Turning this by hand locks or frees the tilt of a scale's display.
- Datum: the face of the tilting head that it presses on; z outward along the axis, in mm.
- It is fixed to a bought M6 x 60 hexagon-head bolt (10 across flats, head 4 thick), which it must turn.
- The bolt passes through the head's 6.7 hole into a nut that lies between z -37 and -42.2.
- A fixed cheek stands between z 2.5 and 7, with a 12.7 hole. The push must go to the head and not to the cheek.
- Wet or gloved fingers give about 1 Nm, which makes 830 N in the bolt.
- It is slackened several times a day, outdoors.
- Yearly need: 20,000.

To press on the head and not on the cheek, the knob needs a stem that passes through the cheek's hole. It is 12.5 mm across at the root and 15 mm long, so the grip stays 8 mm clear of the cheek. At its tip, 830 N on about 77 mm² is 11 MPa, which ABS carries.

I mould the ABS round the bolt's head, so the hexagon takes the torque. The head's bearing face lies at z 16.5, which brings the bolt's end to z -43.5, just through the nut.

The grip is 29 mm across and 15 mm high, with six flutes for wet fingers. It is hollowed from below round a central post, which leaves a rim 3 mm thick at the lobes and about 1.5 mm at the flutes. A recess in the top leaves 2.5 mm of plastic over the bolt's head; a solid grip would sink there.

The model, in CadQuery:

```python
"""Knob."""

import math
import cadquery as cq

KNOB_D = 29
KNOB_H = 15
STEM_D = 12.5
STEM_L = 15
LOBES = 6
BOLT_L, BOLT_SINK = 60, 1.5
NUTS = {4: (7, 3.2), 6: (10, 5.2), 8: (13, 6.8), 12: (18, 6), 16: (18, 2)}  # across flats, height
BOLT_HEADS = {6: 4, 8: 5.3, 12: 7.5}


def slope(degrees):
    return math.tan(math.radians(degrees))


def post(z, d, h, draft):
    """Round boss or core pin of diameter d at level z, which tapers over the height h (downward if negative)."""
    r = d / 2 - abs(h) * slope(draft)
    direction = cq.Vector(0, 0, 1 if h > 0 else -1)
    return cq.Workplane(obj=cq.Solid.makeCone(d / 2, r, abs(h), cq.Vector(0, 0, z), direction))


def knob_form():
    r, top = KNOB_D / 2, STEM_L + KNOB_H
    flute = post(top, 8, -KNOB_H, 1).val()
    flutes = (
        cq.Workplane("XY")
        .polarArray(r + 2.2, 30, 360, LOBES)
        .eachpoint(lambda loc: flute.moved(loc))
    )
    return (
        post(STEM_L, KNOB_D, KNOB_H, 1)
        .faces(">Z").edges().fillet(1.5)
        .cut(flutes)
        .cut(post(STEM_L, KNOB_D - 6, KNOB_H - 3, 1))
        .union(post(top - 2, 16.5, 2 - KNOB_H, 1))
        .union(post(STEM_L, STEM_D, -STEM_L, 1))
        .cut(post(top, 11, -7, 3))
    )


def hexagon(flats, h):
    return cq.Workplane("XY").polygon(6, flats / math.cos(math.radians(30))).extrude(h)


def make_hex_bolt(d, length):
    return (
        hexagon(NUTS[d][0], BOLT_HEADS[d])
        .faces("<Z").workplane(origin=(0, 0, 0))
        .circle(d / 2).extrude(length)
    )


result = knob_form().cut(make_hex_bolt(6, BOLT_L).translate((0, 0, STEM_L + BOLT_SINK)))
```
